A lift picks up bin dollies on two steel fork tips. The tips are upright blades, 6.35 mm thick, with their centre planes 123.9 mm apart. They need a link near their front ends that keeps them at that spacing and carries a sensor.

The sensor measures the distance to the floor. It is 55 mm wide, 42 mm high and 30 mm deep, weighs 90 g and sits on the link's front, 30 mm left of the middle. Its two M4 threads are level and 36 mm apart; its 3 mm lead leaves from the back, between them.

Where the link goes, the blades reach from the fork tops to 55 mm below; their tips stand 70 mm ahead of its front. The dolly's deck rests on the fork tops, so stay at least 5 mm under them. Allow for a 100 N sideways knock from a castor. Forty a year, for a dry hall.

The blades are steel, so the link is mild steel too, welded in between them and painted with the forks. It is a flat laser-cut plate, 6.35 mm thick like the blades, which suits an even weld.

Its length is the clear gap: 123.9 - 6.35 = 117.55 mm. At 32 mm high and centred 30 mm below the fork tops, it lies from 14 to 46 mm down, well under the deck and within the blades' depth. A 100 N knock in line with it puts only 100 / (32 x 6.35) = 0.5 MPa into it. On a blade's tip, 73 mm ahead of the middle of the link's thickness, the knock also bends the link: 100 x 73 / (32 x 6.35² / 6) = 34 MPa at most, if the blade behind took no share. Mild steel yields at about 235 MPa, so welding and the sensor's seat decide the section.

Two 4.5 mm holes, 36 mm apart, take the sensor's screws from behind. Between them an 8 mm hole passes the 3 mm lead straight back, where no castor can catch it.

The sensor's left edge is 30 + 55 / 2 = 57.5 mm from the middle and the blade's face 117.55 / 2 = 58.8 mm, which leaves 1.3 mm. A fillet there would hold the sensor off its seat, so keep the front bare and weld the link along its back with a 5 mm fillet, turned round the top and bottom edges but stopped short of the front. The knock bends this weld harder than the link: on its 3.5 mm throat, 76 mm behind the blade's tip, it puts 100 x 76 / (32 x 3.5² / 6) = 116 MPa, leaving out the turned ends and any share of the blade. That is half of mild steel's yield.

The part in build123d (millimetres):

```python
"""Fork tie, seen from the front: x runs right and y up from its middle, which lies 30 mm below the fork tops; its back is on z = 0 and z runs forward."""

from build123d import *

X, Y, Z = Vector(1, 0, 0), Vector(0, 1, 0), Vector(0, 0, 1)
ORIGIN = (0, 0, 0)
CUT = Mode.SUBTRACT
UPRIGHT = (Align.CENTER, Align.CENTER, Align.MIN)
PLATE = 6.35
CLEAR = {3: 3.4, 4: 4.5, 5: 5.5, 6: 6.6, 8: 9, 10: 11}
FORK_W = 31.75
FORK_X = 81
NOSE_X = FORK_X - (FORK_W + PLATE) / 2
TIE_H = 32
FLOOR_EYE_X = -30
FLOOR_EYE_PITCH = 36


def both(size):
    return -size / 2, size / 2


def facing(way, point=ORIGIN, x_dir=None):
    """A place at point with its z along way."""
    return Plane(origin=point, x_dir=x_dir or (Y if abs(way.X) > 0.9 else X), z_dir=way).location


def boss(d, way, length, *points, mode=Mode.ADD):
    with Locations(*[facing(way, p) for p in points]):
        Cylinder(d / 2, length, align=UPRIGHT, mode=mode)


def hole(d, way, depth, *points):
    boss(d, way, depth, *points, mode=CUT)


with BuildPart() as part:
    Box(2 * NOSE_X - PLATE, TIE_H, PLATE, align=UPRIGHT)
    hole(CLEAR[4], Z, PLATE, *[(FLOOR_EYE_X + x, 0, 0) for x in both(FLOOR_EYE_PITCH)])
    hole(8, Z, PLATE, (FLOOR_EYE_X, 0, 0))

result = part.part
```
